- Closes the purge-gas port of a vacuum pump for users who connect no gas. Others take it out and fit their gas line.
- Port: G 1/8 thread, 10 mm deep, in a spot face 19 mm across.
- The spot face lies 116 mm from the pump's axis; the round body beside it reaches 117 mm.
- A bonded washer, 14.7 × 10 × 1.25 mm, lies on the spot face and makes the seal.
- Behind the port is the motor room at about 1 hPa; outside is room air at 5–40 °C. The only steady force is air pressure, at most 0.1 × π × 7.35² = 17 N inward.
- It is removed and refitted with an ordinary spanner.
- 600 a year are needed.

Air pressure adds at most 17 N, so the plug's size follows from the washer and the spanner.

It is turned from hexagon bar of stainless steel 304, so the flats come with the bar. Bare stainless steel has no coating to rub off into the vacuum each time the plug is refitted.

The hexagon is 14.29 mm across flats. It presses on the washer's sealing lip and on nearly all of its metal ring. Its corners measure 16.5 mm and turn freely in the 19 mm spot face.

The washer lifts the head to 117.25 mm from the axis, just outside the body. All 8 mm of the head's height are therefore open to a spanner. The shank is 8 mm long and enters the port by 6.75 mm, so it cannot reach the end of the 10 mm thread before the washer is tight. A relief under the head lets the thread run out.

CAD program (build123d, mm):

```python
"""Purge plug."""

from collections import namedtuple
from math import dist
from build123d import *

EDGE_BREAK = 0.3  # on corners listed as broken; this plug lists none
Thread = namedtuple("Thread", "d pitch seal cord", defaults=(0, 1.5))  # seal, cord: its O-ring
G8 = Thread(9.73, 0.907)
Plug = namedtuple("Plug", "thread length head_d head_h edge key")
PURGE_PLUG = Plug(G8, 8, 16.6, 8, 1.5, 14.29)


def break_corners(section, corners):
    chamfer([v for v in section.vertices() if any(dist((v.X, v.Y), corner) < 0.01 for corner in corners)], EDGE_BREAK)


def half_section(*corners, broken=()):
    """The half section of a round piece, from (radius, z) corners."""
    with BuildSketch(Plane.XZ, mode=Mode.PRIVATE) as section:
        Polygon(*corners, align=None)
        if broken:
            break_corners(section, broken)
    return section.sketch.face()


def stud(thread, length):
    """A male thread under a shoulder at z = 0, from its chamfered tip to its relief."""
    r, root, relief = thread.d / 2, round(thread.d / 2 - 0.75 * thread.pitch, 1), 2 if thread.pitch <= 1 else 2.5
    return [(root, -length), (r, r - root - length), (r, -relief), (root, -relief), (root, 0)]


def hexagon(across_flats, z=0):
    with BuildSketch(Plane.XY.offset(z), mode=Mode.PRIVATE) as sketch:
        RegularPolygon(across_flats / 2, 6, major_radius=False)
    return sketch.sketch


def plug_section(size):
    r, top = size.head_d / 2, size.head_h
    return half_section((0, -size.length), *stud(size.thread, size.length), (r, 0), (r, top - size.edge), (r - size.edge, top), (0, top))


with BuildPart() as plug:
    revolve(plug_section(PURGE_PLUG))
    extrude(hexagon(PURGE_PLUG.key), 20, both=True, mode=Mode.INTERSECT)

result = plug.part
```
